A shielded RJ45 crimp plug needs a V-0 body, 5 million a year, that shows the wire order; one tool stroke pierces the wires and clamps a 5.8–6.5 mm jacket, and the body latches into an IEC 60603-7 jack against 50 N for 750 matings. From the rear face (x) and underside (z), in mm, the jack takes 11.68 wide by z 1.6–8.2, stops at x 20.6 and catches a 6.1 wide latch with a 3.25 lever at x 14.7, freed by a 1.0 drop; a 0.2 metal shell covers top and sides to x 15, with tongues to x 18.15 at z 3.2–6.65 and tabs under the first 3.0, whose lugs reach z 0.9. Eight 0.3 thick blades at 1.02 pitch rise 0.75 until their heads stop at z 2.6; their 1.4 wide shanks, alternately at x 19.15 and 17.85, pierce 1.0 wires at z 5.2 and 6.1.

Clear V-0 polycarbonate shows the wires and bends without breaking, so latch and jacket clamp are moulded in one piece with the body. A rear slide forms the cavity, which only narrows forward, and its side walls have 0.6° of draft.

- **Wires:** funnels lead a flat row into two rows of blind channels, 1.1 x 1.15.
- **Blades:** a ledge at z 2.6 stops each head. Guides 0.32 wide hold the shanks. Staggered shanks leave 1.48 beside each 0.56 slit, below the channels.
- **Clamp:** the punch tears a thin web and turns a wedge 8.0 wide about a 0.25 hinge strip. Its heel drops onto a lip, and a groove in the roof cradles the jacket.
- **Latch:** the leaf is about 0.43 thick over 1.75. The shoulders drop 1.3 at about 4.2% strain, so 750 cycles must be tested.
- **Shell:** it lies in a 0.2 recess, and a groove underneath takes its lugs.

CAD program (FreeCAD, mm):

```python
"""Housing."""

import FreeCAD as App
import Part
from FreeCAD import Vector
from math import acos, cos, radians, sin, tan

WIDTH = 11.68
BODY_H = 6.6
WAYS = 8
PITCH = 1.02
LATCH_W = 6.1
LEVER_W = 3.25
LATCH_REACH = 5.9  # from the stop faces to the latch shoulders
WAY_Y = [(i - (WAYS - 1) / 2) * PITCH for i in range(WAYS)]
LOW_Y, HIGH_Y = WAY_Y[0::2], WAY_Y[1::2]
HEIGHT = 8.2
BELLY_Z = HEIGHT - BODY_H
STEP_X = 8.2
STOP_X = 20.6
FRONT_X = 21.6
NOSE_X, NOSE_Z, NOSE_TOP, NOSE_R = 22.6, 6.85, 9.4, 0.7
CHIN_X, CHIN_Z = 21.9, 5.5
EDGE_R, INSIDE_R = 0.5, 0.2
DRAFT = 0.6
SEAT_PLAY = 0.1  # round the edges of the shell
SEAT_LEAD = 0.3  # leads the shell's tongues on
POCKETS = [(10.4, 11.8, 2.5), (12.8, 14.6, 3.4)]  # from x, to x, up to z
POCKET_W = 8.8
RELIEF_X, RELIEF_Z = 21.35, 3.8  # the upright relief in each flank of the front wall
RELIEF_LOW_W, RELIEF_TOP_W = 0.55, 0.4  # it steps at the chin
SHOULDER_X = STOP_X - LATCH_REACH
ROOT_X, ROOT_Z, ROOT_R = 19.45, 8.95, 0.4
KEEL, WAIST = (17.3, 8.55), (17.7, 9.0)
SHOULDER_LOW, SHOULDER_TOP = (SHOULDER_X, 9.5), (SHOULDER_X, 10.95)
CREST, HOLLOW, BEND = (15.15, 10.8), (15.7, 10.3), (18.0, NOSE_TOP)
KNEE, TIP_LOW, TIP_TOP, PAD = (13.35, 10.0), (5.4, 13.45), (5.4, 14.6), (9.1, 13.0)
TIP_R, BLEND_R, BEND_R, LEVER_R = 0.25, 1.0, 2.0, 0.15
CAVITY_END, CORING_Z = 16.7, 7.45
CAVITY_W, CAVITY_R, LEAD_IN = 9.0, 1.1, 0.15
FLOOR_Z, ROOF_Z = 1.5, 6.95
JACKET_D, JACKET_X = 6.5, 7.5  # a round groove in the roof cradles the jacket
CROWN_W = 3.6  # where that groove would leave too thin a wall, the shell alone covers it
RAMP_L, DECK_Z, RAMP_TOP = 1.1, 2.6, 7.65  # ramps lead the wires over the step in the floor and out of the groove
CORING_W = 0.4  # too narrow for a wire
CHANNEL_W, CHANNEL_H, CHANNEL_TAPER = 1.1, 1.15, 0.08
CHANNEL_END = 20.4
LOW_Z, HIGH_Z = 5.2, 6.1  # the two rows of wires
MIDDLE_Z = (LOW_Z + HIGH_Z) / 2
ROWS = ((LOW_Y, LOW_Z, 1), (HIGH_Y, HIGH_Z, -1))  # with the way along x in which the shanks of its blades are set off
FUNNEL = [(13.8, 1.3, 2.3), (7.7, 2.2, 7.0)]  # x, width and height of each wire's funnel
FUNNEL_LEAD = 0.6  # per mm from the outer wire: the middle funnels close first, and centre the row of wires
WEB_GAP = 0.5  # keeps the ribs of floor and roof apart where they would meet in a feather edge
COMB_X, SLOT_W = 16.4, 0.6
MOUTH_X, MOUTH_Z, MOUTH_LEAN = 20.3, 3.8, 0.6
FLARE_L, FLARE_W = 0.5, 0.8
LEDGE_Z = 2.6
RIB_Z, RIB_R = 1.8, 1.6  # the thin ribs end 0.2 higher than the side walls and are round at the toe, so that they fill
SLIT_L, SLIT_W = 1.0, 0.56  # passes the tines
GUIDE_L, GUIDE_W = 1.5, 0.32  # its narrow ends hold the blade's faces
WINDOW_X, WINDOW_END, WINDOW_W = 3.45, 6.05, 8.8
WEDGE_X, WEDGE_W = 3.8, 8.0
LIP_X = 3.7  # the window's rear wall leans in to a lip, which the tear web joins to the wedge
LIP_Z = FLOOR_Z + WINDOW_END * tan(radians(DRAFT))
HINGE_L, WEB_T = 0.8, 0.25  # the hinge strip and the tear web are equally thick
FOOT_SLOPE, FOOT_L = 30, 1.3  # turned in, the foot lies nearly flat on the lip, and friction locks it
BLADE_X = 18.5
SHANK_X = 0.65
T = 0.2
SEAT_W = WIDTH - 2 * T
TOP_R, TAB_R, LUG_R = 0.3, 0.25, 0.2  # inside radii
SHELL_L = 15.0
SEAT_L = SHELL_L + SEAT_PLAY
TONGUE_X, TONGUE_Z0, TONGUE_Z1 = 18.15, 3.2, 6.65
TAB_L = 3.0
LUG_H = 0.9
LUG_X = TAB_L - T - LUG_R  # where its bend starts


def rounded(corners, radii):
    """A closed wire through the corners, each rounded to its radius."""
    bends = []
    for i, (corner, radius) in enumerate(zip(corners, radii)):
        if not radius:
            bends.append((corner,))
            continue
        back = (corners[i - 1] - corner).normalize()
        onward = (corners[(i + 1) % len(corners)] - corner).normalize()
        half = back.getAngle(onward) / 2
        reach = radius / tan(half)
        middle = (back + onward).normalize() * (radius / sin(half) - radius)
        bends.append((corner + back * reach, corner + middle, corner + onward * reach))
    edges = []
    for i, bend in enumerate(bends):
        edges.append(Part.LineSegment(bends[i - 1][-1], bend[0]).toShape())
        if len(bend) == 3:
            edges.append(Part.Arc(*bend).toShape())
    return Part.Wire(edges)


def outline(points, *rounds):
    """A polygon; each round is a radius and the corners that get it."""
    radii = {corner: radius for radius, *corners in rounds for corner in corners}
    return Part.Face(rounded([Vector(x, 0, z) for x, z in points], [radii.get(point, 0) for point in points]))


def across(side, width):
    """A side view, extruded over a width about the middle plane."""
    return side.translated(Vector(0, -width / 2, 0)).extrude(Vector(0, width, 0))


def prism(points, run):
    return Part.Face(Part.makePolygon([*points, points[0]])).extrude(run)


def boxes(points, length, width, height):
    """Boxes that run forward and up from each point."""
    return [Part.makeBox(length, width, height, Vector(x, y - width / 2, z)) for x, y, z in points]


def drafted_slots(x, length, row, z, top, width):
    """A slot along x for each wire of the row, narrowing upwards."""
    low = width / 2
    high = low - (top - z) * tan(radians(DRAFT))
    return [
        prism([Vector(x, y - low, z), Vector(x, y + low, z), Vector(x, y + high, top), Vector(x, y - high, top)],
              Vector(length, 0, 0))
        for y in row
    ]


def rounded_section(x, z, width, height, top_r, low_r):
    """A cross-section at x, centred on z."""
    y, low, top = width / 2, z - height / 2, z + height / 2
    corners = [Vector(x, -y, low), Vector(x, y, low), Vector(x, y, top), Vector(x, -y, top)]
    return rounded(corners, [low_r, low_r, top_r, top_r])


def slot_section(x, y, z, width, height):
    """An upright slot with round ends."""
    r = width / 2
    s = height / 2 - r
    p1, p2 = Vector(x, y - r, z - s), Vector(x, y - r, z + s)
    p3, p4 = Vector(x, y + r, z + s), Vector(x, y + r, z - s)
    return Part.Wire([
        Part.LineSegment(p1, p2).toShape(),
        Part.Arc(p2, Vector(x, y, z + s + r), p3).toShape(),
        Part.LineSegment(p3, p4).toShape(),
        Part.Arc(p4, Vector(x, y, z - s - r), p1).toShape(),
    ])


def wire_way(y, z):
    """A wire's channel, and the funnel that leads to it: a groove in the floor and one in the roof."""
    lead = FUNNEL_LEAD * (WAY_Y[-1] - abs(y))
    (neck_x, *neck), (mouth_x, *mouth) = FUNNEL
    sections = [(mouth_x, MIDDLE_Z, *mouth), (neck_x - lead, MIDDLE_Z, *neck),
                (CAVITY_END - lead, z, CHANNEL_W, CHANNEL_H), (CHANNEL_END, z, CHANNEL_W - CHANNEL_TAPER, CHANNEL_H - CHANNEL_TAPER)]
    wires = [slot_section(x, y, middle, width, height) for x, middle, width, height in sections]
    return Part.makeLoft(wires, True, True)


def cable_room():
    """The cable cavity and the wire channels."""
    ways = [wire_way(y, z) for row, z, stagger in ROWS for y in row]
    room = boxes([(0, 0, 0)], FUNNEL[-1][0], WIDTH, HEIGHT)[0].multiFuse(ways)
    room = room.fuse(boxes([(0, 0, MIDDLE_Z - WEB_GAP / 2)], CAVITY_END, 2 * WAY_Y[-1], WEB_GAP)[0])
    # The floor rises over the step in the underside
    ramp = JACKET_X - RAMP_L / 2
    floor = outline([(ramp, 0), (CHANNEL_END, 0), (CHANNEL_END, DECK_Z), (ramp + RAMP_L, DECK_Z), (ramp, FLOOR_Z)])
    room = room.cut(across(floor, 2 * WIDTH))
    # The drafted walls of the cavity; further on, the channels lie clear of them
    walls_end = CAVITY_END + 1
    sections = []
    for x in (0, walls_end):
        inset = x * tan(radians(DRAFT))
        sections.append(rounded_section(x, (FLOOR_Z + ROOF_Z) / 2, CAVITY_W - 2 * inset, ROOF_Z - FLOOR_Z - 2 * inset,
                                        CAVITY_R - inset, INSIDE_R - inset))
    walls = Part.makeLoft(sections, True, True)
    room = room.common(walls.fuse(boxes([(walls_end, 0, 0)], FRONT_X - walls_end, WIDTH, HEIGHT)[0]))
    # The jacket's groove, open at its crown, and the ramp at its end
    jacket_z, jacket_r = FLOOR_Z + JACKET_D / 2, JACKET_D / 2
    angle = acos(CROWN_W / 2 / jacket_r)
    right = [Vector(0, jacket_r * cos(a), jacket_z + jacket_r * sin(a)) for a in (0, angle / 2, angle)]
    left = [Vector(0, -p.y, p.z) for p in reversed(right)]
    crown = [Vector(0, y, jacket_z + jacket_r) for y in (CROWN_W / 2, -CROWN_W / 2)]
    groove = Part.Wire([
        Part.Arc(*right).toShape(),
        *Part.makePolygon([right[-1], *crown, left[0]]).Edges,
        Part.Arc(*left).toShape(),
        Part.LineSegment(left[-1], right[0]).toShape(),
    ])
    room = room.fuse(Part.Face(groove).extrude(Vector(JACKET_X, 0, 0)))
    room = room.fuse(across(outline([(JACKET_X, MIDDLE_Z), (JACKET_X + 2 * RAMP_L, MIDDLE_Z), (JACKET_X, RAMP_TOP)]), CROWN_W))
    # Slots core out the roof ahead of it
    coring = [(0, y, HIGH_Z) for y in HIGH_Y if abs(y) < CROWN_W / 2]
    return room.multiFuse(boxes(coring, CAVITY_END, CORING_W, CORING_Z - HIGH_Z))


def finger_lever():
    side = outline([SHOULDER_TOP, PAD, TIP_TOP, TIP_LOW, KNEE, SHOULDER_LOW], (TIP_R, TIP_TOP), (BLEND_R, PAD, KNEE))
    lever = across(side, LEVER_W)
    # All edges of the flanks but those at the root
    edges = [e for e in lever.Edges
             if abs(e.CenterOfMass.y) > LEVER_W / 2 - 0.01 and e.CenterOfMass.x < SHOULDER_X - 0.01]
    return lever.makeFillet(LEVER_R, edges)


def comb_slots():
    """A slot for each blade, deeper and flared at its mouth for the jack's spring wire."""
    slots = drafted_slots(COMB_X, FRONT_X - COMB_X, WAY_Y, BELLY_Z, MOUTH_Z, SLOT_W)
    ledge = across(
        outline([(COMB_X, LEDGE_Z), (MOUTH_X, LEDGE_Z), (MOUTH_X + MOUTH_LEAN, MOUTH_Z), (COMB_X, MOUTH_Z)]),
        2 * WIDTH,
    )
    slots = [slot.cut(ledge) for slot in slots]
    flare = [(0, FLARE_W / 2), (-FLARE_L, GUIDE_W / 2), (-FLARE_L, -GUIDE_W / 2), (0, -FLARE_W / 2)]
    flares = [prism([Vector(FRONT_X + dx, y + dy, BELLY_Z) for dx, dy in flare], Vector(0, 0, MOUTH_Z - BELLY_Z))
              for y in WAY_Y]
    # The edges of the ribs
    edge = outline(
        [(COMB_X, BELLY_Z), (CHIN_X, BELLY_Z), (CHIN_X, MOUTH_Z), (FRONT_X, MOUTH_Z), (FRONT_X, RIB_Z), (COMB_X, RIB_Z)],
        (RIB_R, (FRONT_X, RIB_Z)),
    )
    return across(edge, 2 * WAY_Y[-1]).multiFuse(slots + flares)


room, lever, comb = cable_room(), finger_lever(), comb_slots()

# Front body, with the stop faces
toe = (FRONT_X - (NOSE_Z - BELLY_Z) * tan(radians(DRAFT)), BELLY_Z)
front = outline(
    [(SEAT_L, BELLY_Z), toe, (FRONT_X, NOSE_Z), (STOP_X, NOSE_Z), (STOP_X, HEIGHT), (SEAT_L, HEIGHT)],
    (EDGE_R, toe, (STOP_X, HEIGHT)),
    (INSIDE_R, (STOP_X, NOSE_Z)),
)
housing = across(front, WIDTH)
housing = housing.makeFillet(TOP_R, [e for e in housing.Edges if e.CenterOfMass.z > HEIGHT - 0.01
                                     and abs(e.CenterOfMass.y) > WIDTH / 2 - 0.01])
# Recesses for the shell's tongues
housing = housing.cut(boxes([(SEAT_L, side * WIDTH / 2, TONGUE_Z0 - SEAT_PLAY) for side in (-1, 1)],
                            TONGUE_X - SHELL_L, 2 * T, TONGUE_Z1 - TONGUE_Z0 + 2 * SEAT_PLAY))
# Stepped relief in each flank of the front wall
for width, top in ((RELIEF_LOW_W, CHIN_Z), (RELIEF_TOP_W, NOSE_Z)):
    housing = housing.cut(boxes([(RELIEF_X - width, side * WIDTH / 2, RELIEF_Z) for side in (-1, 1)],
                                width, 2 * T, top - RELIEF_Z))
# Rear body: the seat of the shell and its tabs, and the step in the underside
seat = Part.Face(rounded_section(0, HEIGHT / 2, SEAT_W, HEIGHT - 2 * T, TOP_R, TAB_R))
housing = housing.fuse(seat.extrude(Vector(SEAT_L, 0, 0)))
for side in (-1, 1):
    seat_lead = [(0, SEAT_W / 2 - SEAT_LEAD), (2 * SEAT_LEAD, SEAT_W / 2), (0, SEAT_W / 2)]
    housing = housing.cut(prism([Vector(x, side * y, 0) for x, y in seat_lead], Vector(0, 0, HEIGHT)))
housing = housing.fuse(boxes([(TAB_L + SEAT_PLAY, 0, 0)], STEP_X - TAB_L - SEAT_PLAY, SEAT_W, BELLY_Z)[0])
step = outline([(STEP_X, 0), (SEAT_L, 0), (SEAT_L, BELLY_Z), (STEP_X, BELLY_Z)], (INSIDE_R, (STEP_X, BELLY_Z)))
housing = housing.cut(across(step, WIDTH))
# Guide nose and the sprung base of the latch, which ends in the locking shoulders
base = across(outline(
    [(ROOT_X, CHIN_Z), (CHIN_X, CHIN_Z), (CHIN_X, NOSE_Z), (NOSE_X, NOSE_Z), (NOSE_X, NOSE_TOP),
     BEND, HOLLOW, CREST, SHOULDER_TOP, SHOULDER_LOW, KEEL, WAIST, (ROOT_X, ROOT_Z)],
    (NOSE_R, (NOSE_X, NOSE_TOP)),
    (BEND_R, BEND),
    (BLEND_R, HOLLOW, CREST),
    (ROOT_R, KEEL, WAIST, (ROOT_X, ROOT_Z)),
    (INSIDE_R, (CHIN_X, NOSE_Z)),
), LATCH_W)
# The fillets run on from the crest to the tip of the nose
base = base.makeFillet(LEVER_R, [e for e in base.Edges if e.CenterOfMass.z > CREST[1]
                                 and abs(e.CenterOfMass.y) > LATCH_W / 2 - 0.01])
housing = housing.fuse(base)
housing = housing.fuse(lever)
# Cable cavity, with a lead-in at its mouth
housing = housing.cut(room)
rim = [e for e in housing.Edges if abs(e.CenterOfMass.x) < 0.001
       and abs(e.CenterOfMass.y) < CAVITY_W / 2 + LEAD_IN and BELLY_Z / 2 < e.CenterOfMass.z < CORING_Z]
housing = housing.makeChamfer(LEAD_IN, rim)
# Comb
housing = housing.cut(comb)
# A slit from each ledge into its channel, with a guide for the blade at each end
for row, z, stagger in ROWS:
    x = BLADE_X + stagger * SHANK_X
    housing = housing.cut(drafted_slots(x - SLIT_L / 2, SLIT_L, row, LEDGE_Z, z, SLIT_W))
    housing = housing.cut(boxes([(x - GUIDE_L / 2, y, LEDGE_Z) for y in row], GUIDE_L, GUIDE_W, z - LEDGE_Z))
# Pockets core out the ramp
for x0, x1, z in POCKETS:
    sections = []
    for level in (BELLY_Z, z):
        inset = (level - BELLY_Z) * tan(radians(DRAFT))
        y = POCKET_W / 2 - inset
        corners = [Vector(x0 + inset, -y, level), Vector(x1 - inset, -y, level),
                   Vector(x1 - inset, y, level), Vector(x0 + inset, y, level)]
        sections.append(rounded(corners, [EDGE_R - inset] * 4))
    pocket = Part.makeLoft(sections, True, True)
    pocket = pocket.makeFillet(INSIDE_R, [e for e in pocket.Edges if e.CenterOfMass.z > z - 0.001])
    housing = housing.cut(pocket)
# Jacket clamp: a wedge between a hinge strip in front and a tear web behind. The tool's punch breaks the web and
# turns the wedge into the jacket; the hinge gives while the heel rides up the rear wall, and the heel drops onto the lip
web = LIP_Z - WEB_T
hinge = [(WINDOW_END, web), (WINDOW_END - HINGE_L, web)]
behind = outline([(WINDOW_X, 0), (WEDGE_X, 0), (WEDGE_X, web), (LIP_X, web)])
ahead = outline(
    [(WEDGE_X, 0), (WINDOW_END, 0), *hinge, (WEDGE_X + FOOT_L, FOOT_L * tan(radians(FOOT_SLOPE)))],
    (INSIDE_R, *hinge),
)
housing = housing.cut(across(behind, WINDOW_W)).cut(across(ahead, WINDOW_W))
housing = housing.cut(boxes([(WINDOW_X, side * (WINDOW_W + WEDGE_W) / 4, 0) for side in (-1, 1)],
                            WINDOW_END - WINDOW_X, (WINDOW_W - WEDGE_W) / 2, DECK_Z))
# Groove for the shell's lugs
rear, front, top = TAB_L - T, TAB_L + SEAT_PLAY, LUG_H + SEAT_PLAY
groove = outline([(LUG_X, T), (front, T), (front, top), (rear, top), (rear, T + LUG_R)])
housing = housing.cut(across(groove, WINDOW_W))

result = housing.removeSplitter()
Part.show(result)
```
